We need the frame of a robot's face, which also spreads its status light to the front and sides. 1,000 a year, indoors. Datum: the head's face plane; x across, y up from the chin's edge, z outward.

- Head: a seat 1.5 deep, 93.3 × 60.8 with 11.6 corners, centred at y = 32. Its floor has an opening through to the camera bar, at least 69 × 12.2, centred at (0, 38). M2.5 screws come from behind at (±18, 21) and (±14, 48).
- Cover glass: 86.5 × 54 × 1, corners 8.3, stuck on the front. Two lens sleeves of 9.4 diameter pass at (±35, 38).
- Light board: 88 × 55.5 × 1, lying on the seat's floor, with LEDs firing outward from its edge. It has holes of 6.3 at the head screws, 5.2 at (±20, 38) and 2.6 at (±10, 38).
- Camera bar: 3 thick, front face at z = -3, holes of 2.5 at x = ±10 and ±20, y = 38. It must be located and held, for ST2.2 screws.

Fingers will press on it.

The light has to leave sideways, so the ring stands 4 mm proud of the head and its skirt surrounds the LEDs. Smoked, diffusing polycarbonate hides them when dark and spreads them when lit. Moulding gives the skirt, bosses and pins in one shot, drawn along z with 1° on the skirt.

The skirt is 93 × 60.5 mm outside and 1.8 mm thick, with its front edge rounded by 3.3 mm. A web of the same 1.8 mm carries the glass in a pocket 1 mm deep, 0.3 mm clear all round.

Four bosses take heat-set M2.5 inserts. Each is 6 mm wide through the light board and steps out above it, so the board is trapped against the head without screws of its own. Two 4.6 mm bosses with 1.87 mm pilots carry the camera bar, and two tapered pins, about 2.35 mm at the bar's face, locate it.

CAD program (CadQuery, mm):

```python
"""Light ring."""

import math
import cadquery as cq


def tan(a):
    return math.tan(math.radians(a))


SIDES = (-1, 1)
WALL = 1.8
DRAFT = 1
FACE_H = 64
BOSS_D = 6
INSERT_D = 3.2
INSERT_L = 4
RING_W, RING_H, RING_R, RING_PROUD, RING_EDGE, SEAT = 93, 60.5, 11.5, 4, 3.3, 1.5
GLASS_W = 86.5
GLASS_H = 54
GLASS_R = 8.3
GLASS_T = 1
STEREO_BASE = 70
EYE_Y = 38
SPIGOT_D = 9.4
EYES = [(s * STEREO_BASE / 2, EYE_Y) for s in SIDES]
FACE_SCREWS = [(s * x, y) for s in SIDES for x, y in ((18, 21), (14, 48))]
FACE_BOSS_D = 7.4
RING_PILOT_D = 1.87
BAR_SCREWS, BAR_PINS = [(s * 20, EYE_Y) for s in SIDES], [(s * 10, EYE_Y) for s in SIDES]
BAR_T = 3
BAR_Z = -3
BAR_BOSS_D = 4.6
BAR_PIN_D = 2.4
THIN_BOARD = 1


def rounded_plate(w, h, r, z, t, taper=0):
    """A plate with rounded corners, centred on the face, from z up over t."""
    outline = cq.Sketch().rect(w, h).vertices().fillet(r)
    return (
        cq.Workplane("XY", origin=(0, FACE_H / 2, z))
        .placeSketch(outline)
        .extrude(t, taper=taper)
    )


def post(x, y, foot, d, length, taper=0.55):
    """A drafted round post, d across at foot, that widens over length (negative: downward)."""
    wide = d / 2 + abs(length) * tan(taper)
    cone = cq.Solid.makeCone(
        d / 2, wide, abs(length), cq.Vector(x, y, foot), cq.Vector(0, 0, length)
    )
    return cq.Workplane(obj=cone)


def insert_hole(x, y, mouth, way):
    depth = INSERT_L + 0.8
    return post(x, y, mouth + way * depth, INSERT_D - 2 * depth * tan(0.55), -way * depth)


def lens_holes():
    return (
        cq.Workplane("XY", origin=(0, 0, RING_PROUD - GLASS_T - WALL))
        .pushPoints(EYES)
        .circle(SPIGOT_D / 2 + 0.05)
        .extrude(WALL + 1)
    )


under = RING_PROUD - GLASS_T - WALL
part = (
    rounded_plate(RING_W, RING_H, RING_R, -SEAT, SEAT + RING_PROUD, DRAFT)
    .faces(">Z")
    .edges()
    .fillet(RING_EDGE)
)
part = part.cut(
    rounded_plate(
        RING_W - 2 * WALL, RING_H - 2 * WALL, RING_R - WALL, -SEAT, SEAT + under, DRAFT
    )
)
part = part.cut(
    rounded_plate(
        GLASS_W + 0.6, GLASS_H + 0.6, GLASS_R + 0.3, RING_PROUD - GLASS_T, GLASS_T + 1
    )
)
for x, y in FACE_SCREWS:
    part = (
        part.union(post(x, y, THIN_BOARD - SEAT, FACE_BOSS_D - 0.2, 2, DRAFT))
        .union(post(x, y, -SEAT, BOSS_D, THIN_BOARD))
        .cut(insert_hole(x, y, -SEAT, 1))
    )
for x, y in BAR_SCREWS:
    part = part.union(post(x, y, BAR_Z, BAR_BOSS_D, under - BAR_Z + 0.2))
for x, y in BAR_PINS:
    part = part.union(post(x, y, BAR_Z - BAR_T + 0.5, BAR_PIN_D - 0.1, under - BAR_Z + BAR_T))
pilots = (
    cq.Workplane("XY", origin=(0, 0, BAR_Z))
    .pushPoints(BAR_SCREWS)
    .circle(RING_PILOT_D / 2)
    .extrude(under - BAR_Z + 1.3)
)
part = part.cut(pilots).cut(lens_holes())

result = part
```
